A soft rubber neck is snapped over a metal flange 18.5 mm across, and this hoop must stop it from spreading and slipping off under a 140 N axial pull. Taking the neck's flat shoulder, 32.5 mm across, as zero, the hoop sits in a groove that narrows from 25 mm across at the shoulder to 23 mm at 4 mm up, with corner radii of 1 mm below and 0.5 mm above; a 27.8 mm rubber collar closes the groove, and the flange's top lies 0.5 mm below zero. The empty neck is worked through it by hand, it meets traces of oil at 5 to 50 °C, and we use 20,000 a year.

The hoop has to be closed and stiff; a split one would open just when the neck pushes outwards. If the whole 140 N wedged into the tapered bore without friction, the hoop tension would be 140 / (2π × 0.25) = 89 N. A 28 mm outside diameter leaves a wall of 1.5 mm at the foot and about 2.4 mm at the top, roughly 7.5 mm² in section, so the stress is 12 MPa. Acetal carries that easily and is unharmed by oil.

At this volume an injection mould pays. The bore's taper already frees the core, and 1° of draft on the outside frees the cavity, so two plates parted at the lower edge are enough. The bore's wide edge has a 1 mm radius and the other edges 0.5 mm, so that nothing cuts the rubber as the neck is worked through.

CAD program (build123d, mm):

```python
"""Support ring. The hoop that keeps the neck from stretching over the flange; its wide end stands on z = 0."""

from math import hypot, radians, tan
from build123d import *

RING_D, RING_H, RING_R = 28, 4, 0.5
RING_BORE, RING_FOOT_BORE, RING_FOOT_R = 23, 25, 1
RING_DRAFT = 1  # degrees


def corners(sketch, *spots):
    """The corners of a half section at the given (radius, height)."""
    return [min(sketch.vertices(), key=lambda v: hypot(v.X - r, v.Y - z)) for r, z in spots]


lean = RING_H * tan(radians(RING_DRAFT))
foot, edges = (RING_FOOT_BORE / 2, 0), [(RING_D / 2, 0), (RING_D / 2 - lean, RING_H), (RING_BORE / 2, RING_H)]
with BuildPart() as ring:
    with BuildSketch(Plane.XZ) as section:
        Polygon(foot, *edges, align=None)
        fillet(corners(section, *edges), RING_R)
        fillet(corners(section, foot), RING_FOOT_R)
    revolve(axis=Axis.Z)

result = ring.part
```
